An upright pump motor in a closed hull room gives off 69 W, which must reach the hull's 2 mm aluminium stern. Two coolers, one at each side, share it; design one that serves both.

From the motor's axis, the can is 76 mm across and smooth from 60 to 175 mm above the underside of the pump's flange, and the stern's inner face is 65 mm aft. A soft thermal pad, 1.6 mm thick when pressed, lies against the can. The flange's screws, at 29 sideways and 39 fore and aft, have 8.5 mm heads and must stay reachable from above. The cooler is fastened from outside the stern and may reach 80 mm sideways. We build 30 craft a year.

The section is the same all the way up, so it is cut from an aluminium 6063 extrusion; 60 pieces of 70 mm need little over 4 m a year. Turned end for end, the same piece fits the other side.

A shell of 39.6 mm inside radius wraps 109° of the can. Its outer radius of 44 mm just clears the screw heads, which begin at 44.3. An 8 mm web, 40 mm to the side of the axis, passes outside them to a foot 28 mm wide on the stern.

Each cooler carries 35 W. The pad costs 35 × 0.0016 / (3 × 0.0053) = 3.5 K, and the web's 36 mm about 11 K. The foot lies on bare metal in thermal paste. Two blind M4 holes run 13 mm into the web, where there is depth for thread that the 4 mm foot lacks.

CAD program (build123d, mm):

```python
"""Motor cooler. A length of extrusion that serves either side, turned end for end. Its foot lies on bare metal, in thermal paste.
The origin is on the motor's axis at half the cooler's height, 97 above the underside of the pump's flange; y points aft."""

from math import cos, radians, sin, sqrt, tan
from build123d import *

SKIN = 2
STERN_Y = 240
PUMP_Y = 173
PUMP_MOTOR_D = 76
COOLER_H = 70
COOLER_WRAP = (-25, 84)
COOLER_R = 44
COOLER_WEB = 8
COOLER_FOOT = 28
COOLER_FOOT_T = 4
COOLER_ROOT = 3
COOLER_X = COOLER_R - COOLER_WEB / 2
COOLER_HOLES = 22
COOLER_THREAD = (4, 11, 13)
GAP_PAD_FITTED = 1.6
COOLER_SEAT = PUMP_MOTOR_D / 2 + GAP_PAD_FITTED
TAP_DRILL = {3: 2.5, 4: 3.3, 5: 4.2, 6: 5, 12: 10.5}
DOWN = (Align.CENTER, Align.CENTER, Align.MAX)
SIDES = (-1, 1)


def lathe(*profile):
    """Half section of a turned piece, as radius and height."""
    with BuildSketch(Plane.XZ) as half:
        Polygon(*profile, align=None)
    return half.sketch


def drilled_hole(d, deep, flat=False):
    """A blind hole, down from z = 0, with the drill's point unless its floor is flat."""
    with BuildPart() as hole:
        revolve(lathe((0, 0), (d / 2, 0), (d / 2, -deep), (0, -deep - (not flat) * d / 2 * tan(radians(31)))), Axis.Z)
    return hole.part


def tapped(size, thread, drilled, flat=False):
    with BuildPart() as hole:
        add(drilled_hole(TAP_DRILL[size], drilled, flat))
        Cylinder(size / 2, thread, align=DOWN)
    return hole.part


def at(origin, z=(0, 0, 1), x=None):
    """The place at origin whose own z and x point those ways."""
    return Plane(origin=origin, z_dir=z, x_dir=x).location


def motor_band(inner, outer):
    """The part of a ring that a cooler covers."""
    with BuildSketch() as band:
        Circle(outer)
        Circle(inner, mode=Mode.SUBTRACT)
        ways = [radians(angle) for angle in (COOLER_WRAP[0], sum(COOLER_WRAP) / 2, COOLER_WRAP[1])]
        Polygon((0, 0), *[(2 * outer * cos(way), 2 * outer * sin(way)) for way in ways], align=None, mode=Mode.INTERSECT)
    return band.sketch


def cooler_section():
    """About the pump's axis: a shell round the motor, a web that leaves the pump's screws free, and a foot on the stern."""
    foot = STERN_Y - SKIN - PUMP_Y
    with BuildSketch() as section:
        add(motor_band(COOLER_SEAT, COOLER_R))
        with Locations((COOLER_X, foot)):
            Rectangle(COOLER_WEB, foot, align=(Align.CENTER, Align.MAX))
            Rectangle(COOLER_FOOT, COOLER_FOOT_T, align=(Align.CENTER, Align.MAX))
        Circle(COOLER_SEAT, mode=Mode.SUBTRACT)
        crotch = (COOLER_R - COOLER_WEB, sqrt(COOLER_R ** 2 - (COOLER_R - COOLER_WEB) ** 2))
        roots = [crotch, *[(COOLER_X + side * COOLER_WEB / 2, foot - COOLER_FOOT_T) for side in SIDES]]
        fillet([section.vertices().sort_by_distance(Vector(root))[0] for root in roots], COOLER_ROOT)
    return section.sketch


with BuildPart() as cooler:
    extrude(cooler_section(), amount=COOLER_H / 2, both=True)
    with Locations(*[at((COOLER_X, STERN_Y - SKIN - PUMP_Y, up * COOLER_HOLES), (0, 1, 0)) for up in SIDES]):
        add(tapped(*COOLER_THREAD), mode=Mode.SUBTRACT)

result = cooler.part
```
